A heat-exchanger cassette lies in a steel tray between two of these rails. They stop it endwise, admit it one way round and take its lock screws. One part, turned round, must serve both ends.
- The tray's back is 1 mm sheet, 248 mm wide inside. The stop faces stand 332 mm apart.
- Each end of the cassette has a key 13.2 mm wide, its underside 7.5 mm above the back. From the tray's centreline, the upper key is 70.5 mm left and the lower one 89.3 mm right.
- An M4 standoff, 20 mm high, needs a 7.1 mm hole in line with each key, 10 mm outside the stop face. The lock screw reaches 9.5 mm into it.
- Turned any wrong way, the cassette must stand too high for that screw.
- Load: the cassette's weight, about 11 N. A foam seal beside the rail pushes on the back with 25 N; the back must stay flat.
- 4,000 a year.

One shape can serve both ends because the two keys lie evenly about a line 9.4 mm right of the tray's centre. With the rail centred on that line, its notch is 79.9 mm from its middle, and turning the rail round puts the notch under the other key.

It is an angle of 1 mm DC01 steel, laser cut, bent once and spot welded to the tray. The upright stops the cassette and stiffens the thin back beside the seal. The 20 mm foot takes the welds and the standoff.

The notch is 16 mm wide, which gives the key 1.4 mm on each side. It is 14 mm deep, so its floor lies 1.5 mm below the key. With the cassette turned end for end, each key lands 18.8 mm from the notch's centre and rests on the 20 mm upright. The cassette then stands 12.5 mm high, and the lock screw's 9.5 mm doesn't reach the thread. A length of 200 mm puts upright under the key in every wrong position.

The part in build123d (millimetres):

```python
"""Stop rail. Stops and keys the cassette, and keeps the tray's back flat under the foam seal.

x runs outward from the stop face, y along the rail from its middle, z up from the tray's back.
RAIL_X and LOCK_X are measured from the middle of the tray's length.
"""

from build123d import *

SHEET = 1
FOLD, CORE_WALLS = 9.4, 25
CORE_W = (CORE_WALLS - 1) * FOLD
CHANNELS = [(n + 0.5) * FOLD - CORE_W / 2 for n in range(CORE_WALLS - 1)]
RAIL_X = 166
RAIL_L = 200
RAIL_FOOT = 20
RAIL_H = 20
LOCK_X = 176
NOTCH_Y, NOTCH_W, NOTCH_H = CHANNELS[-4], 16, 14  # each rail passes only the key of its own end: turned, the cassette stands 12.5 proud
STANDOFF_D = 7.1
DOWN = (Align.CENTER, Align.CENTER, Align.MAX)

with BuildPart() as rail:
    with BuildSketch(Plane.XZ):
        with BuildLine():
            FilletPolyline((RAIL_FOOT, SHEET / 2), (SHEET / 2, SHEET / 2), (SHEET / 2, RAIL_H), radius=1.5 * SHEET)
        trace(line_width=SHEET)
    extrude(amount=RAIL_L / 2, both=True)
    with Locations((0, NOTCH_Y, RAIL_H)):
        Box(RAIL_FOOT, NOTCH_W, NOTCH_H, align=DOWN, mode=Mode.SUBTRACT)
    with Locations((LOCK_X - RAIL_X, NOTCH_Y)):
        Hole(STANDOFF_D / 2)

result = rail.part
```
